Turns a hand knob's rotation into the push that works a yacht's steering brake. Datum: the front face of a fixed bronze nut; forward is positive.

- Nut: M10 x 1.5 from 0 to -16 mm, then a wider bore. The steering shaft ends at -22 and must not be touched.
- Push rod: Ø8, with an M5 spigot 8 mm long. Its shoulder must lie at -13.5 with the brake off.
- Travel from there: at least 7 mm rearward, ending on the nut, and 3 mm forward, ending on the knob.
- Knob: a pocket 14.3 x 18 mm with 4.5 corner radii, from 29.5 to 57.5 mm. It drives the part and may itself move 8 mm forward, the part staying put.
- Bearing at the pocket's mouth: Ø12.6 bore, from 23.3 to 29.5 mm, moving with the knob. It must keep the part from dropping out of the pocket.
- 5 N·m, giving 2.5 kN of thrust.
- Salt water, grease. 300 a year.

The pocket is 14.3 wide, so the head can be the flats of stock 14 mm hexagon bar. Only the rest is turned. The material is 316, for salt water.

Length comes from the stops. With the rod's shoulder at -13.5 and the head 3 mm short of the pocket's floor at 57.5, the stud is 68 long. The head is 8 long. With the brake fully in and the knob fully out, it still lies 1.5 mm inside the pocket.

The neck is Ø12, free in the Ø12.6 bearing, while the hexagon can't pass it. The neck ends 21 mm from the stud's rear end, so it meets the nut after 7.5 mm of travel. The rear end is then at -21, 1 mm short of the shaft.

The M10 thread is 18 long with a 3 mm relief of Ø7.7 in front of it. That is the weakest section in torsion: 5,000 / 89.6 = 56 MPa.

A hole 11 deep in the end is tapped M5 for the rod's spigot. The Ø8 land round it takes the push.

The model, in FreeCAD:

```python
"""Brake stud. z = 0 is its rear end, 13.5 mm behind the nut's front face with the brake off; +z is forward."""

import math

import FreeCAD as App
import Part
from FreeCAD import Vector

CHAMFER = 1
STUD_D = 10
STUD_HOLE_L = 11
STUD_RELIEF_D = 7.7
STUD_RELIEF_W = 3
STUD_L, STUD_END_L, STUD_NECK_D, STUD_AF, STUD_HEAD_L = 68, 21, 12, 14, 8
SCREW_D = 5

tip = Part.makeCone(STUD_D / 2 - CHAMFER, STUD_D / 2, CHAMFER)
end = Part.makeCylinder(STUD_D / 2, STUD_END_L - STUD_RELIEF_W - CHAMFER, Vector(0, 0, CHAMFER))
relief = Part.makeCylinder(STUD_RELIEF_D / 2, STUD_RELIEF_W, Vector(0, 0, STUD_END_L - STUD_RELIEF_W))
neck = Part.makeCylinder(STUD_NECK_D / 2, STUD_L - STUD_HEAD_L - STUD_END_L, Vector(0, 0, STUD_END_L))

head_r = STUD_AF / 2 / math.cos(math.pi / 6)
corners = [
    Vector(head_r * math.cos(i * math.pi / 3), head_r * math.sin(i * math.pi / 3), STUD_L - STUD_HEAD_L)
    for i in range(6)
]
head = Part.Face(Part.makePolygon(corners + [corners[0]])).extrude(Vector(0, 0, STUD_HEAD_L))

stud = tip.multiFuse([end, relief, neck, head])
stud = stud.cut(Part.makeCylinder(SCREW_D / 2, STUD_HOLE_L)).removeSplitter()

result = stud
Part.show(result)
```
